Please design the insulating holder for the two brushes of a small motor. It slides into the end cap from the front and is trapped there by the steel housing.

Datum: shaft axis and housing rim; plus is rearward. The lower flat is 7.5 below the axis outside, 7.0 inside. The cap's opening is 7.9 wide, reaches up to 4.8 below the axis, and ends at +3. You may stand 2 out of the flat.

Each brush is a 0.1 leaf on a 0.35 terminal strip, both 2.1 wide. The leaves' inner faces are 5.0 apart. The terminals turn outward just under the flat. A rivet head 1 across sits on each leaf, 5.65 below the axis. The commutator pushes each leaf outward with 0.2 N at axis height. The strips must stay clear of the rim. A magnet spring's legs, of 0.8 wire, end at −2.9, 8.2 apart between centres, close to the flat; help to keep them in. 2,000,000 a year.

Live strips next to a steel rim call for a plastic holder, and nylon's toughness suits a press fit. It is moulded in PA6.

Each terminal and leaf go together into an angled slot between a central stem, a bar below and a jaw outside. The slot is 0.03 tight on each side, so nothing else has to fasten them. The jaw stands behind the terminal, where the brush force pushes. The stem stops 6.3 below the axis, which leaves 0.15 under the rivet heads.

A cheek 0.8 thick forms the floor of both slots and keeps the strips off the rim. The rear edges are chamfered by 0.2 to start the strips. The body stands 1.4 out of the flat.

A tongue reaches 2.8 into the housing, 0.1 short of the spring's legs. It is 7.8 wide, so it blocks only their inner edges; the cap's wall must cover the rest.

The part in CadQuery (millimetres):

```python
"""Brush carrier. Each terminal is pressed, with its brush, into an angled slot between stem, bar and jaw."""

import cadquery as cq

FRAME_FLATS = 15
CAN_T = 0.5
BORE_FLAT = FRAME_FLATS / 2 - CAN_T
LEAD_IN = 0.2
SPIGOT_L = 2.8
SPIGOT_PLAY = 0.02
BLEND = 0.3
CARRIER_W = 8.6
CARRIER_L = 3
CARRIER_OUT = 1.4
RECESS_W, RECESS_DEPTH = 2, 0.3  # across the middle of the bar's outer face
STEM_W, STEM_TOP, CHEEK_T = 5, -6.3, 0.8
TERMINAL_T = 0.35
TERMINAL_R = 0.35
JAWS_W = 7.8
JAW_TOP = -4.8
JAW_PINCH = 0.03
BRUSH_T = 0.1
JAW_X = STEM_W / 2 + BRUSH_T + TERMINAL_T - JAW_PINCH

face, back = -FRAME_FLATS / 2, -FRAME_FLATS / 2 - CARRIER_OUT
up = (True, False, False)

bar = (
    cq.Workplane("XY")
    .box(CARRIER_W, CARRIER_OUT - TERMINAL_T + JAW_PINCH, CARRIER_L, centered=up)
    .edges("|Z")
    .fillet(BLEND)
    .union(cq.Workplane("XY").box(STEM_W + 2 * JAW_PINCH, STEM_TOP - back, CARRIER_L, centered=up))
    .faces(">Z")
    .edges()
    .chamfer(LEAD_IN)
    .translate((0, back, 0))
)

# the jaws back the terminals against the brushes' pressure
jaw = (
    cq.Workplane("XY")
    .box(JAWS_W / 2 - JAW_X, JAW_TOP - face + JAW_PINCH, CARRIER_L, centered=up)
    .edges("|Z")
    .fillet(TERMINAL_R)
    .faces(">Z")
    .edges()
    .chamfer(LEAD_IN)
    .translate(((JAWS_W / 2 + JAW_X) / 2, face - JAW_PINCH, 0))
)

# the cheek is the slots' floor; it keeps the terminals off the can's rim, and its shoulders lie on the cap's flat
cheek = (
    cq.Workplane("XY")
    .box(CARRIER_W, face - back, CHEEK_T, centered=up)
    .edges("|Z")
    .fillet(BLEND)
    .union(
        cq.Workplane("XY")
        .box(JAWS_W, JAW_TOP - back, CHEEK_T, centered=up)
        .edges("|Z")
        .fillet(TERMINAL_R)
    )
    .translate((0, back, 0))
    .cut(
        cq.Workplane("XY")
        .box(STEM_W - 2 * BLEND, FRAME_FLATS, CHEEK_T, centered=up)
        .translate((0, STEM_TOP, 0))
    )
    .edges("|Z")
    .filter(lambda e: abs(e.Center().x) < STEM_W / 2)
    .fillet(BLEND)
)

recess = (
    cq.Workplane("XY")
    .box(RECESS_W, RECESS_DEPTH, CARRIER_L, centered=up)
    .translate((0, back, 0))
)

# the tongue lies under the can's rim, and keeps the magnet spring from backing out
tongue = (
    cq.Workplane("XY")
    .box(JAWS_W, STEM_TOP + BORE_FLAT - SPIGOT_PLAY, SPIGOT_L, centered=up)
    .edges("<Y and <Z")
    .chamfer(LEAD_IN)
    .translate((0, SPIGOT_PLAY - BORE_FLAT, -SPIGOT_L))
)

result = cheek.union(bar).union(jaw).union(jaw.mirror("YZ")).cut(recess).union(tongue)
```
